- Rear service door of an outdoor charging post, IP54.
- Datum: the opening's centre on the post's rear face; x toward the hinges, y away from the post, z up.
- A rounded bead runs round the opening, on a rectangle of 186 × 1,278, with its crest at y = 10.
- A self-adhesive foam strip, 12 × 5, goes between door and bead and wants 25 to 40% of squeeze.
- Three weld-on hinges have their axis at x = 110, y = 6, at z = −540, 0 and 540. Their door halves end 6 mm from the axis.
- Three key locks sit at x = −67, at the same heights. Their barrels are 19 across with flats of 16. Each cam bears on the post at y = −1.5 and is 16.5 from the door's outer face.
- The door must not touch the post's face when shut.
- One per post, 2,000 a year.

The locks settle where the door lies: −1.5 + 16.5 puts its outer face at y = 15. With 1.5 mm sheet the inner face is at 13.5, which leaves 3.5 mm over the bead. The 5 mm foam is squeezed by 30%.

A flat sheet 1.3 m tall would bow between the locks, so I fold a rim on all four sides and get a shallow pan. The rim is 12.5 deep. It covers the foam's edge from rain and stops 2.5 mm short of the post. The corners are left open for the brake.

The pan measures 208 × 1,300, which puts its edge at x = 104, right at the hinges' weld faces. Laser-cut galvanised steel needs no tool of its own, and the door comes to about 3.6 kg. The lock holes are 19.2 with flats of 16.2, so the barrels can't turn.

The part in build123d (millimetres):

```python
"""Door. A shallow pan with its outer face on z = 0, which is the brief's y = 15.

The origin is on the opening's centre; x points away from the hinges, y up and z away from the post.
"""

from build123d import *

ABOVE = (Align.CENTER, Align.MIN)
T = 1.5  # sheet of the enclosure
BEND_R = 1.5
FOLD = BEND_R + T
OPENING_W, OPENING_Z = 180, (88, 1360)  # door opening: its width, and its lower and upper edges above the floor
OPENING_H = OPENING_Z[1] - OPENING_Z[0]
DOOR_LAP, DOOR_DEEP = 14, 12.5
DOOR_W, DOOR_H = OPENING_W + 2 * DOOR_LAP, OPENING_H + 2 * DOOR_LAP
DOOR_Z = sum(OPENING_Z) / 2
HINGE_Z = [DOOR_Z + k * 540 for k in (-1, 0, 1)]
LOCK_X, LOCK_Z = -67, HINGE_Z  # a lock faces each hinge, or the seal would bow the door open at its corners
LOCK_D = 19
LOCK_FLAT = 16


def channel(width, height, wall, radius):
    """A folded section, open at y = 0, with its web at y = height; radius is the inside one."""
    with BuildSketch() as section:
        Rectangle(width, height, align=ABOVE)
        fillet(section.vertices().group_by(Axis.Y)[-1], radius + wall)
        with BuildSketch(mode=Mode.SUBTRACT) as room:
            Rectangle(width - 2 * wall, height - wall, align=ABOVE)
            fillet(room.vertices().group_by(Axis.Y)[-1], radius)
    return section.sketch


def lock_holes():
    with BuildSketch() as holes:
        with Locations([(-LOCK_X, z - DOOR_Z) for z in LOCK_Z]):
            Circle(LOCK_D / 2 + 0.1)
            Rectangle(2 * LOCK_D, LOCK_FLAT + 0.2, mode=Mode.INTERSECT)
    return holes.sketch


with BuildPart() as door:
    extrude(Plane.XZ * Pos(0, -DOOR_DEEP) * channel(DOOR_W, DOOR_DEEP, T, BEND_R), amount=DOOR_H / 2 - FOLD, both=True)
    extrude(Plane.YZ * Pos(0, -DOOR_DEEP) * channel(DOOR_H, DOOR_DEEP, T, BEND_R), amount=DOOR_W / 2 - FOLD, both=True)
    extrude(lock_holes(), amount=-T, mode=Mode.SUBTRACT)

result = door.part
```
